At the top of a vacuum pump's jet stack, an upright M8 rod ends in a flange nut. We need the piece that joins this rod to the water-cooled copper cap above it.

The top of the nut is the datum. The rod stands 8 mm above it, and the new piece is locked against the nut with 8 N m, so that it stays put when the cap's screw is undone. The underside of the cap is at 23 mm. The cap weighs about 2 kg and rests loose on the piece, with a 7 mm hole round a shoulder screw. The screw's shoulder is 6 mm across and stands on the piece; its M5 thread reaches 9.5 mm down.

The rod is hot, up to 240 °C, and the cap should stay cold. All this is in high vacuum with silicone oil vapour, where any closed pocket of air would leak slowly and spoil the pressure. The joint is taken apart every year for washing. 150 a year.

The piece is a hexagon pillar, 23 mm long to put the cap at its height. Hexagon bar gives a spanner its grip for the 8 N m without any milling. At 17 mm across flats, its top is also a seat well wider than the cap's 7 mm hole.

Stainless steel suits the hot oil vapour and conducts heat poorly, so little passes from the rod into the cooled cap.

From below it is tapped M8, 11 mm deep. The rod goes in by 8 mm, so the piece meets the nut before the rod runs out of thread. The tapping drill goes on to 14 mm, and the last 9 mm up to the top are threaded M5 for the shoulder screw.

Between the rod's end at 8 mm and the screw's tip at 13.5 mm, air would be shut in. A 2 mm cross hole at 12.5 mm opens that space to the pump, and neither thread covers it.

CAD program (build123d, mm):

```python
"""Jet coupling."""

from math import cos, radians, sin
from build123d import *

ROD_D = 8
CROSS_VENT_D = 2
COUPLING_L = 23
COUPLING = (17, COUPLING_L, ROD_D, 6.8, 11, 5)  # across flats, length, thread, its core and depth, top thread
COUPLING_VENT = COUPLING[4] + 1.5


def polar(az, r, z=0):
    return Vector(r * cos(radians(az)), r * sin(radians(az)), z)


def radial(az, r, z):
    """A place at radius r and height z, in the direction az: its own z points outward, its y up."""
    return Plane(polar(az, r, z), polar(az + 90, 1), polar(az, 1)).location


def turned(*outline):
    """A solid of revolution about z from its corners (r, z)."""
    with BuildPart() as piece:
        with BuildSketch(Plane.XZ):
            Polygon(*outline, align=None)
        revolve(axis=Axis.Z)
    return piece.part


def hex_chamfer(flats):
    """The cone that takes off a hexagon's corners: radius, and depth from the face."""
    return [(0.49 * flats, 0), (0.59 * flats, 0.06 * flats)]


def hexagon(flats, low, high):
    cone = hex_chamfer(flats)
    with BuildPart() as piece:
        with BuildSketch(Plane.XY.offset(low)):
            RegularPolygon(flats / 2, 6, major_radius=False)
        extrude(amount=high - low)
        add(turned((0, low), *[(r, low + z) for r, z in cone], *[(r, high - z) for r, z in cone[::-1]], (0, high)), mode=Mode.INTERSECT)
    return piece.part


def pillar(flats, length, thread, core, deep, screw):
    """Hexagon bar tapped from below, with a smaller thread on through its top."""
    with BuildPart() as piece:
        add(hexagon(flats, 0, length))
        Hole(thread / 2, deep)
        Hole(core / 2, deep + 3)
        Hole(screw / 2)
    return piece.part


with BuildPart() as piece:
    add(pillar(*COUPLING))
    with Locations(radial(90, 0, COUPLING_VENT)):
        Hole(CROSS_VENT_D / 2)

result = piece.part
```
